Design the guide for the sliding chisel of a model breaker, which a show robot carries as a hand.

Zero is the outer face of the frame's foot plate, and plus is toward the tip. The foot plate is 12.7 mm thick, bored 56, with four M6 threads on a 92 mm circle. Behind it there is 30 mm of room. The chisel is 39.85 mm across and slides 39 mm in two bought bushes, 40 × 44 × 30. A show plate 7.9 mm thick, with a 67 mm hole and the same four screw positions, is to stand off the frame on the guide. The screws are M6 × 50 and go through everything. With the chisel drawn in, its taper begins at +259 mm.

With the tool level and a 1 kg sample at the tip, which is then 353 mm out, the 1.3 kg chisel leans on the guide. Keep it light. Quantity: one a year, indoors.

A long distance between the bushes keeps the chisel straight. I put one at each end of a guide that runs from −20 to +102 mm, so their middles are 92 mm apart. The sample hangs about 266 mm beyond the front bush. With the chisel's own weight that makes 3 N·m, which the rear bush holds with some 35 N.

The piece is turned from 6061-T6. A 55.94 mm spigot centres it in the foot plate. The band is 112 across, to take the screw circle, and 32 long: a 50 mm screw through it and the show plate then has 10 mm left for its thread. The nose is 66 across, passes the show plate's hole and stands 62 mm out, with a 4 mm chamfer.

Both bush seats are 44 H7 (44.000 to 44.025 mm). Bushes sold as 40 × 44 are themselves made some 0.05 to 0.08 mm oversize for such a hole, which squeezes them by 0.03 to 0.08 mm. A seat of 43.94 mm would squeeze them by 0.11 to 0.14 mm, which can also swell the spigot by most of its 0.06 mm play in the foot plate. Between them the bore opens to 41.5, so the chisel touches only the bushes.

The part in CadQuery (millimetres):

```python
"""Chisel guide."""

import cadquery as cq

T8 = 7.94
CLEAR = {3: 3.4, 4: 4.5, 5: 5.5, 6: 6.6, 8: 9, 10: 11, 12: 13.5}
PILOT_PLAY = 0.06
LEAD_IN = 0.5

BAND_L, BAND_D, NOSE_D, NOSE_L, GUIDE_BOLTS_D = 32, 112, 66, 62, 92
CHISEL_D = 40
GUIDE_SPIGOT, GUIDE_SPIGOT_L = 56, 20
CHISEL_BUSH = (40, 44, 30)
GUIDE_SEAT_D = 44  # H7; the bushes are made oversize for it

GUIDE_END = BAND_L + T8 + NOSE_L

band = cq.Workplane("XY").circle(BAND_D / 2).extrude(BAND_L).edges("%CIRCLE").chamfer(LEAD_IN)
nose = (
    cq.Workplane("XY", origin=(0, 0, BAND_L))
    .circle(NOSE_D / 2)
    .extrude(GUIDE_END - BAND_L)
    .faces(">Z")
    .edges()
    .chamfer(4)
)
spigot = (
    cq.Workplane("XY")
    .circle((GUIDE_SPIGOT - PILOT_PLAY) / 2)
    .extrude(-GUIDE_SPIGOT_L)
    .faces("<Z")
    .edges()
    .chamfer(1)
)

result = (
    band.union(nose)
    .union(spigot)
    .faces(">Z")
    .workplane(origin=(0, 0, 0))
    .cboreHole(CHISEL_D + 1.5, GUIDE_SEAT_D, CHISEL_BUSH[2])
    .faces("<Z")
    .workplane(origin=(0, 0, 0))
    .hole(GUIDE_SEAT_D, CHISEL_BUSH[2])
    .faces(">Z")
    .workplane(origin=(0, 0, 0))
    .polarArray(GUIDE_BOLTS_D / 2, 45, 360, 4)
    .hole(CLEAR[6])
    .faces("<Z or >Z")
    .edges(cq.selectors.RadiusNthSelector(0))
    .chamfer(LEAD_IN)
)
```
